- One of two uprights in the wall stand of a tilting X-ray machine. It carries one guide rail of the lift.
- Datum: floor, middle of the stand's back; x forward, y sideways, z up. All frame neighbours are steel.
- Foot plate top at z = 38; head plate underside at z = 1,808.5.
- Rail bar, 60 wide, on plane x = 201.5, centred on y = 300, from z = 610 to 1,650.
- Rear sheet at x = 1.5, held by M5 screws at y = 300, z = 150, 920 and 1,690.
- Electrics panel on M5 studs from plane y = 350, at x = 40 and 170, z = 355 and 1,645.
- A cable chain runs inward of y = 240.
- Bending: 10 kN·m fore and aft, 4.4 kN·m sideways.
- Indoors; 60 a year.

The three mounting planes ask for flat faces at front, back and side, and the bending acts mostly fore and aft. A rectangular hollow section gives both without any forming: 200 mm deep, 100 mm wide, 5 mm wall, in S355, which welds readily to its neighbours.

Fore and aft, 10 kN·m / 152 cm³ = 66 MPa. Sideways, 4.4 kN·m / 102 cm³ = 43 MPa. The corners see both, 109 MPa, well under the 355 MPa yield.

The 100 mm width ends at y = 250, clear of the cable chain, and centres the section behind the rail, so the rail's push does not twist it.

The section is sawn square to 1,770.5 mm. Seven M5 threads are drilled and tapped straight into the wall in a jig, three at the back and four at the side. The 5 mm wall gives a full diameter of thread, enough for sheet and panel. Powder coating follows welding.

The part in build123d (millimetres):

```python
"""Foot upright."""

from collections import namedtuple
from dataclasses import dataclass, replace
from math import radians, tan
from build123d import *

CUT = Mode.SUBTRACT
Via = namedtuple("Via", "u v")  # in an outline: a point that an arc passes through
PITCH = {3: 0.5, 4: 0.7, 5: 0.8, 6: 1, 8: 1.25, 10: 1.5, 12: 1.75, 16: 2}  # ISO 261
WALL = 3
SHEET = 1.5
PLATE_T = 15
INSULATOR_T = 3
STAND_H = 1820
FOOT_T = 20
UPRIGHT_D, UPRIGHT_W, UPRIGHT_WALL, UPRIGHT_Y, HEAD_T = 200, 100, 5, 300, 10
PANEL_Z = (340, 1660)
FOOT_Z = (PLATE_T + INSULATOR_T, PLATE_T + INSULATOR_T + FOOT_T)
UPRIGHT_X = (SHEET, SHEET + UPRIGHT_D)
HEAD_Z = (STAND_H - SHEET - HEAD_T, STAND_H - SHEET)
COLUMN_SIDE = UPRIGHT_Y + UPRIGHT_W / 2
PLANES = {"x": Plane.YZ, "y": Plane.XZ, "z": Plane.XY}
WAYS = {"+x": (1, 0, 0), "-x": (-1, 0, 0), "+y": (0, 1, 0), "-y": (0, -1, 0), "+z": (0, 0, 1), "-z": (0, 0, -1)}


def about(size, middle=0):
    return (middle - size / 2, middle + size / 2)


def grid(us, vs):
    return [(u, v) for u in us for v in vs]


def rect(us, vs, r=0):
    return [(u, v, r) if r else (u, v) for u, v in ((us[0], vs[0]), (us[1], vs[0]), (us[1], vs[1]), (us[0], vs[1]))]


def level(axis, at):
    return PLANES[axis].offset(-at if axis == "y" else at)


def seat(way, at, spot=(0, 0), along=None):
    """A place on a face that looks that way."""
    plane = level(way[1], at)
    return Plane(plane.from_local_coords(spot), x_dir=WAYS[along] if along else plane.x_dir, z_dir=WAYS[way]).location


def outline(points, inset=0):
    """A sketch through corners (u, v) or (u, v, radius)."""
    with BuildSketch() as sketch:
        with BuildLine():
            for a, b, c in zip(points, points[1:] + points[:1], points[2:] + points[:2]):
                if isinstance(b, Via):
                    ThreePointArc(a[:2], tuple(b), c[:2])
                elif not isinstance(a, Via):
                    Line(a[:2], b[:2])
        make_face()
        for corner in points:
            if len(corner) == 3:
                fillet(sketch.vertices().sort_by_distance((*corner[:2], 0))[0], corner[2])
        if inset:
            offset(amount=-inset, kind=Kind.INTERSECTION)
    return sketch.sketch


def pad(axis, span, points, mode=Mode.ADD, inset=0):
    extrude(level(axis, min(span)) * outline(points, inset), amount=abs(span[1] - span[0]), dir=WAYS["+" + axis], mode=mode)


def turned(points, mode=Mode.ADD):
    """Revolves corners (r, z) about z."""
    revolve(Plane.XZ * outline(points), Axis.Z, mode=mode)


def box_tube(axis, span, us, vs, wall):
    pad(axis, span, rect(us, vs, 1.5 * wall))
    pad(axis, span, rect(us, vs, 1.5 * wall), CUT, wall)


@dataclass(frozen=True)
class Screws:
    """A pattern of equal screws. A seat lies under a head; the thread begins grip below it."""

    d: int
    length: int
    grip: float
    seats: list
    head: str = "Cap"

    def moved(self, *places):
        return replace(self, seats=[place * own for place in places for own in self.seats])


def screws(d, length, grip, way, at, spots, head="Cap"):
    return Screws(d, length, grip, [seat(way, at, spot) for spot in spots], head)


def cover_screws(way, at, spots, grip=WALL):
    return screws(5, 12, grip, way, at, spots, "Button")


def tap(*patterns):
    for pattern in patterns:
        r, pitch = pattern.d / 2, PITCH[pattern.d]
        core, start, thread = r - pitch / 2, 1 - pattern.grip, -pattern.length - 2 * pitch
        floor = thread - 2 * pitch
        with BuildPart(mode=Mode.PRIVATE) as hole:
            turned([(0, start), (r, start), (r, thread), (core, thread), (core, floor), (0, floor - core / tan(radians(59)))])
        with Locations(*pattern.seats):
            add(hole.part, mode=CUT)


SHELL_SCREWS = cover_screws("-x", 0, grid(about(2 * UPRIGHT_Y), (150, 920, 1690)), SHEET)
PANEL_SPOTS = grid((40, 170), (PANEL_Z[0] + 15, PANEL_Z[1] - 15))
PANEL_STUDS = screws(5, 8, 0, "+y", COLUMN_SIDE, PANEL_SPOTS)
side = 1

with BuildPart() as part:
    box_tube("z", (FOOT_Z[1], HEAD_Z[0]), UPRIGHT_X, about(UPRIGHT_W, side * UPRIGHT_Y), UPRIGHT_WALL)
    tap(SHELL_SCREWS, PANEL_STUDS)

result = part.part
```
